This is the crossbeam of a small gantry robot, on which a head slides sideways. Take the beam's middle as datum, y vertical and z forward from the plane on which the belt drive stands. It fits between two columns 536 mm apart. Each holds it with four M5 screws at y ±52, z 31 and -5, and two 5 mm dowels at y ±31, z 4. Two 12 mm wide rails, 505 mm long with M3 screws every 25 mm, lie at y ±29 with their undersides at z 13. A NEMA 23 motor sits behind the plane at one end, its shaft 238 mm from the middle; the belt's idler is 228 mm out on the other side and needs 5 mm of take-up. Two M3 screws from behind, 246.75 mm out at y ±9, lock the idler's fork. A home sensor stands on the plane 200 mm out on the motor's side, 1.4 mm above the middle, on two M3 screws 18 mm apart; its lead passes to the back between them. A stop block at each end is held from behind by two countersunk M4 screws, 262 mm out at y ±13. A sheet cover over the back takes three M3 screws above and three below, at z -25, in the middle and 194 mm to either side. Depth may run from z 42 to -68. The head with its load weighs 98 N, hangs forward with 12 N m and pushes sideways with 125 N. Its tip, up to 326 mm below, should move less than 0.05 mm from that overhang. Fifty a year.

The section is constant and the ends are simple, so it is an extrusion in 6063-T6. Milled from solid, the blank would weigh over 11 kg for a 3 kg beam.

An H suits the two sides of the drive: rails and belt in front of a 6 mm web, motor behind it. It is 112 mm high and 71 mm deep. Its weak point is twist. The 12 N m becomes 115 N on each flange; built in at the columns, the flanges bend 0.006 mm, and the tip moves 0.04 mm.

The flanges thicken to 8.5 mm where the M5 threads enter their ends. Two ribs carry the rails. Their seats, a 1.5 mm shoulder under the lower rail and both ends are milled in one set-up, so the rails lie square to the columns. The idler's screws pass through slots in the web, which give the take-up.

The part in CadQuery (millimetres):

```python
"""Beam. Both rail seats, the shoulder under the lower rail and the two ends are milled in one set-up.
x runs from the motor to the idler, y points down and z forward."""

import cadquery as cq


def both(size):
    return (-size, size)


def grid(xs, ys):
    """Every point with one of these x and y."""
    return [(x, y) for x in xs for y in ys]


def row(count, pitch):
    return [(k - (count - 1) / 2) * pitch for k in range(count)]


PITCH = {3: 0.5, 4: 0.7, 5: 0.8}
CLEARANCE = {3: 3.4, 4: 4.5}
PIN_PRESS = 0.02
CONE_HEAD = 2.24  # ISO 10642, times the thread's diameter
DOWEL_D = 5
DOWEL_DEPTH = 10
NEMA_BOLTS = 47.14
NEMA_PILOT = 38.1
MGN12_WIDTH, MGN12_PITCH, MGN12_LIFT = 12, 25, 13
DRIVE_FLANGE, FORK_W, DRIVE_LIFT = 22, 24, 26
FLAG_Y, MOTOR_X, IDLER_X, HOME_X = -1.4, -238, 228, -200
WEB = 6
FORK_BACK = 12.5
TAKE_UP = 5
SENSOR_HOLES = both(9)
SENSOR_WAY = 6.6
SPAN = 536
BEAM_H = 112
BEAM_FLANGE = 7
BEAM_FRONT = 39
BEAM_REAR = -32
PORT_Y, PORT_Z = both(52), (31, -5)
DOWEL_Y, DOWEL_Z = both(31), 4
X_RAIL = 505
X_RAIL_Y = 29
X_RIB = (20, 37)
X_RIB_H, X_SHOULDER = DRIVE_LIFT - MGN12_LIFT, 1.5
X_SEATS = (-X_RIB[1], X_RAIL_Y + MGN12_WIDTH / 2)  # milled from, and up to the master rail's shoulder
X_END, X_END_SCREW_Y = 12, both(13)
BEAM_COVER_SCREW_X, BEAM_COVER_SCREW_Z = row(3, 194), -25


def outline(corners):
    """A sketch through corners (u, v, radius)."""
    points = [(u, v) for u, v, _ in corners]
    sketch = cq.Sketch().polygon(points + points[:1])
    for u, v, radius in corners:
        sketch = sketch.reset().vertices(cq.selectors.NearestToPointSelector((u, v, 0))).fillet(radius)
    return sketch.reset()


def tap(part, points, m, depth):
    """Blind threaded holes, down from the part's current workplane."""
    part = part.pushPoints(points).hole(m, depth)
    return part.pushPoints(points).hole(m - PITCH[m], depth + 3 * PITCH[m])


def dowel_seat(part, points):
    """Blind holes that are reamed tight for dowels, and end in the drill's point."""
    r = (DOWEL_D - PIN_PRESS) / 2
    seat = (
        cq.Workplane("XZ")
        .polyline([(0, 0), (r, 0), (r, -DOWEL_DEPTH), (0, -DOWEL_DEPTH - 0.3 * DOWEL_D)])
        .close()
        .revolve(360, (0, 0, 0), (0, 1, 0))
        .val()
    )
    return part.pushPoints(points).cutEach(lambda loc: seat.moved(loc), True)


def beam_section():
    """An H: rails and belt lie in front of the web, motor and cables behind it. In (y, z) of the X drive."""
    out, inside, swell = BEAM_H / 2, BEAM_H / 2 - BEAM_FLANGE, PORT_Y[1] - 4.5
    rib = [(X_RIB[0], 0, 0.5), (X_RIB[0], X_RIB_H + X_SHOULDER, 0.5), (X_RIB[1], X_RIB_H + X_SHOULDER, 0.5), (X_RIB[1], 0, 2)]
    flange = [(swell, 0, 2), (swell, BEAM_FRONT - 4, 1), (inside, BEAM_FRONT - 2, 1), (inside, BEAM_FRONT, 0.5), (out, BEAM_FRONT, 1.5),
              (out, BEAM_REAR, 0.5), (inside + 1, BEAM_REAR, 0.5), (inside + 1, -14, 1), (swell, -11, 1), (swell, -WEB, 2)]
    half = rib + flange
    return outline([(-y, z, r) for y, z, r in half] + half[::-1])


beam = cq.Workplane("YZ").workplane(offset=-SPAN / 2).placeSketch(beam_section()).extrude(SPAN)

# Rail seats
seats = (
    cq.Workplane("XY")
    .box(SPAN, X_SEATS[1] - X_SEATS[0], X_SHOULDER, centered=(True, False, False))
    .translate((0, X_SEATS[0], X_RIB_H))
)
beam = beam.cut(seats)

# Slots for the idler fork, holes for the home sensor
fork_x = IDLER_X + DRIVE_FLANGE / 2 + 1.5 + FORK_BACK / 2
beam = (
    beam.copyWorkplane(cq.Workplane("XY"))
    .pushPoints(grid([fork_x], both(FORK_W / 2 - 3)))
    .slot2D(TAKE_UP + CLEARANCE[3], CLEARANCE[3])
    .cutBlind(-WEB)
    .pushPoints([(HOME_X + x, FLAG_Y) for x in SENSOR_HOLES])
    .hole(3, WEB)
    .pushPoints([(HOME_X, FLAG_Y)])
    .hole(SENSOR_WAY, WEB)
)

# NEMA 23 face and end screws, from behind the web
behind = cq.Workplane(cq.Plane(origin=(0, 0, -WEB), xDir=(1, 0, 0), normal=(0, 0, -1)))
motor_screws = grid([MOTOR_X + x for x in both(NEMA_BOLTS / 2)], both(NEMA_BOLTS / 2))
beam = tap(beam.copyWorkplane(behind), motor_screws, 4, 8.5)
beam = (
    beam.pushPoints([(MOTOR_X, 0)])
    .hole(NEMA_PILOT + 0.1, WEB)
    .pushPoints(grid(both((SPAN - X_END) / 2), X_END_SCREW_Y))
    .cskHole(CLEARANCE[4], CONE_HEAD * 4, 90, WEB)
)

# Rail screws
rail_x = row(int((X_RAIL - 10) / MGN12_PITCH) + 1, MGN12_PITCH)
rail_face = cq.Workplane("XY", origin=(0, 0, X_RIB_H))
beam = tap(beam.copyWorkplane(rail_face), grid(rail_x, both(X_RAIL_Y)), 3, 8)

# Screws and dowels in the two ends
for side in both(1):
    end = cq.Workplane(cq.Plane(origin=(side * SPAN / 2, 0, 0), xDir=(0, side, 0), normal=(side, 0, 0)))
    beam = tap(beam.copyWorkplane(end), grid(PORT_Y, PORT_Z), 5, 15)
    beam = dowel_seat(beam, grid(DOWEL_Y, [DOWEL_Z]))

# Cover screws, through both flanges
beam = (
    beam.copyWorkplane(cq.Workplane("XZ", origin=(0, -BEAM_H / 2, 0)))
    .pushPoints(grid(BEAM_COVER_SCREW_X, [BEAM_COVER_SCREW_Z]))
    .hole(3)
)

result = beam
```
